- Side panel of a removable cover over the drive at a boom's nose; it carries no load but handling. Coordinates are x from the boom's pivot and z from the floor.
- It is joined to the edge of a folded sheet, whose outer line runs (2625, 1510), (2625, 1620), (2450, 2060), (2015, 2060), (2015, 1960), with outer bend radii of 4.
- Behind it stands the boom's side wall, 0.5 away. It has M5 threads at (2100, 1900), (2240, 1560) and (2580, 1560).
- The wall's top edge falls from (2140, 1960) to (2620, 1600); the gap above it must be closed.
- Under the wall lies a bearing's seat ring, 380 across, with its centre at x = 2400. Its top is at z = 1510, and it stands out 20 beyond the wall's outer face.
- Fitters lift the cover off by hand.
- Dusty indoor air; 240 needed a year.

I cut this panel flat from 2 mm DC01 by laser and weld it to the folded sheet. A bent flange would need tooling to follow three different corners. The outline copies the folded sheet's line, with corners of 4 that match its bends, so the weld runs along an even joint.

The rear edge is free. I run it straight from (2015, 1960), where the folded sheet ends, down to (2205, 1513). The panel then overlaps the boom's wall everywhere that the wall's top edge drops away, and all three screws sit well inside it.

The lower edge lies at 1513. At 1510 it would stand on the seat ring's top from about x = 2320 to 2480, with no clearance, and any scatter would keep the cover from seating. The folded sheet can still run down to 1510, because it stands at x = 2625 and the ring ends at 2590.

The screw holes are 7 for M5, with washers of 15 outside diameter under the screws' heads. The usual 5.5 would leave 0.25 each way, too little for a welded cover on a welded boom: on each of them, the two sides can be out of line by about 1. At worst that adds up to 2, or 1 at each side once the cover is centred, and 7 gives 1 each way. One more M5 screw holds the cover through the front of the folded sheet; I ask that sheet's designer for the same hole and washer there, so that the cover is free to centre. The edges are broken by 0.4 on both faces, because people carry the cover by them.

The model, in build123d:

```python
"""Cover side, drawn flat: x from the boom's pivot, y is the height above the floor (the brief's z), and the thickness runs along z."""

from functools import cache
from build123d import *

BOOM_Z = 1510
BOOM_H = 450
BOOM_TOP = BOOM_Z + BOOM_H
COVER_X = 2015
COVER_TOP = 2060
COVER_RIDGE = 2450
COVER_END = 2625
COVER_KNEE = 1620
COVER_SEAM = 2205
COVER_LOW = BOOM_Z + 3  # clear of the seat ring's top
COVER_T = 2
COVER_SCREWS = [(2100, 1900), (2240, 1560), (2580, 1560)]
COVER_HOLE = 7  # for M5 with washers of 15: takes up the scatter of two weldments
EDGE_BREAK = 0.4  # on the cut edges of the large plates that hands meet


def holes(d, points):
    """Round holes in the current sketch."""
    with Locations(*points):
        Circle(d / 2, mode=Mode.SUBTRACT)


def break_edges(plate):
    """Chamfers a cut plate's outline on both faces."""
    flats = plate.faces().sort_by(Axis.Z)
    chamfer([*flats[0].outer_wire().edges(), *flats[-1].outer_wire().edges()], EDGE_BREAK)


COVER_CORNERS = [(COVER_END, BOOM_Z), (COVER_END, COVER_KNEE), (COVER_RIDGE, COVER_TOP), (COVER_X, COVER_TOP), (COVER_X, BOOM_TOP)]


@cache
def make_cover_side():
    with BuildPart() as side:
        with BuildSketch():
            Polygon((COVER_SEAM, COVER_LOW), (COVER_END, COVER_LOW), *COVER_CORNERS[1:], align=None)
            fillet([v for v in vertices() if v.Y > BOOM_TOP or v.X > COVER_RIDGE and v.Y > COVER_LOW], 2 * COVER_T)
            holes(COVER_HOLE, COVER_SCREWS)
        extrude(amount=COVER_T)
        break_edges(side)
    return side.part


result = make_cover_side()
```
